Head and foot of a tall, narrow frame that slides up and down on a robot. The frame's own two rods are its guides, so they must stay parallel. The datum is midway between the rods; y runs to the rear.

- Rods: 10 mm, 64 mm apart, with M5 threads in their ends.
- Side bars: inner faces at x ±51.5, spanning y -12 to 23. Each has M4 holes at y -4 and 15 at each end, 5.5 mm in from that end.
- A tool bracket hangs under the foot, with M4 screws at x -31 and 15, y 16. Its top bears from y 10 to 22.
- Tool load: 20 N, acting at y -49.
- Screw heads at the rods must not stand proud.
- 50 plates a year; one design should serve both ends.

Parallel rods depend on equal spacing at both ends. Each plate therefore has two 10 mm seats, 3 mm deep, bored in one set-up. An M5 countersunk screw from outside draws each rod into its seat and lies flush.

The plate is 103 x 35 mm, to fit between the side bars and match their depth. At 11 mm thick it takes M4 threads in its ends for the bars. It also leaves 8 mm under the rod seats for the screw heads.

The tool tips about the bracket's rear edge, 71 mm behind the load and 6 mm behind the screws. Together those two screws pull 20 x 71/6, or about 240 N, which M4 threads through 11 mm of aluminium hold easily.

I mill it from 6061-T6 plate. The head is the same piece turned over, with its tool threads unused.

CAD program (build123d, mm):

```python
"""Z frame plate. Foot and head of the moving frame; the outer face lies on z = 0."""

from build123d import *

UP = (0, 0, 1)
DOWN = (0, 0, -1)
CUT = Mode.SUBTRACT


def pair(half, middle=0):
    return (middle - half, middle + half)


def grid(xs, ys, zs):
    """All points whose coordinates are these numbers or lists of numbers."""
    xs, ys, zs = (v if isinstance(v, (tuple, list)) else (v,) for v in (xs, ys, zs))
    return [(x, y, z) for x in xs for y in ys for z in zs]


PITCH = {3: 0.5, 4: 0.7, 5: 0.8, 6: 1, 10: 1.5}
CLEARANCE = {3: 3.4, 4: 4.5, 5: 5.5, 6: 6.6}
LEAD_IN = 0.5  # chamfer at the mouth of every fit
POINT = 0.3  # height of a 118 degree drill point, in diameters
ROD_D, ROD_X, ROD_PILOT = 10, 32, 3
FRAME_W = 115
FRAME_Y = (-12, 23)
FRAME_PLATE_T = 11
BAR_T = 6
FRAME_IN = FRAME_W / 2 - BAR_T
BAR_SCREW_Y = (-4, 15)
TOOL_X = -8
TOOL_Y = 10
TOOL_T = 12
TOOL_SCREW_X = pair(23)


def facing(way, points):
    """Places at the points, each with its z pointing that way."""
    return [Location(Plane(p, z_dir=way)) for p in points]


def turned(profile):
    """A solid about z from its (radius, z) outline."""
    return Solid.revolve(Face(Wire.make_polygon([(r, 0, z) for r, z in profile])), 360, Axis.Z)


def rounded(xs, ys, radius=0):
    """A rectangle between two x and two y."""
    with BuildSketch() as shape:
        with Locations((sum(xs) / 2, sum(ys) / 2)):
            Rectangle(abs(xs[1] - xs[0]), abs(ys[1] - ys[0]))
        if radius:
            fillet(shape.vertices(), radius)
    return shape.sketch


def slab(xs, ys, zs, radius=0, mode=Mode.ADD):
    """Extrudes that rectangle between two z."""
    extrude(Plane.XY.offset(min(zs)) * rounded(xs, ys, radius), amount=abs(zs[1] - zs[0]), dir=UP, mode=mode)


def bosses(way, points, profile, mode=Mode.ADD):
    with Locations(*facing(way, points)):
        add(turned(profile), mode=mode)


def holes(way, points, *steps):
    """Sinks a hole of (diameter, depth) steps at each point of a face that looks that way."""
    outline = [(d / 2, -depth) for d, depth in steps]
    bosses(way, points, [(0, 0), *outline] + ([(0, outline[-1][1])] if outline[-1][0] else []), CUT)


def drilled(way, points, d, depth):
    holes(way, points, (d, 0), (d, depth))


def tapped(way, points, m, depth):
    """A blind thread; its core hole runs three pitches deeper."""
    core, end = m - PITCH[m], depth + 3 * PITCH[m]
    holes(way, points, (m, 0), (m, depth), (core, depth), (core, end), (0, end + POINT * core))


def countersunk(way, points, m, depth):
    """For ISO 10642 heads."""
    holes(way, points, (2.24 * m, 0), (CLEARANCE[m], (2.24 * m - CLEARANCE[m]) / 2), (CLEARANCE[m], depth))


def seated(way, points, d, depth, *beyond):
    """An H7 bore with its lead-in, and the steps that follow it."""
    holes(way, points, (d + 2 * LEAD_IN, 0), (d, LEAD_IN), (d, depth), *beyond)


TOOL_SCREWS = grid([TOOL_X + x for x in TOOL_SCREW_X], TOOL_Y + TOOL_T / 2, 0)

with BuildPart() as plate:
    slab(pair(FRAME_IN), FRAME_Y, (0, FRAME_PLATE_T))
    seated(UP, grid(pair(ROD_X), 0, FRAME_PLATE_T), ROD_D, ROD_PILOT)
    countersunk(DOWN, grid(pair(ROD_X), 0, 0), 5, FRAME_PLATE_T)
    drilled(DOWN, TOOL_SCREWS, 4, FRAME_PLATE_T)
    for side in (-1, 1):
        tapped((side, 0, 0), grid(side * FRAME_IN, BAR_SCREW_Y, FRAME_PLATE_T / 2), 4, 8)

result = plate.part
```
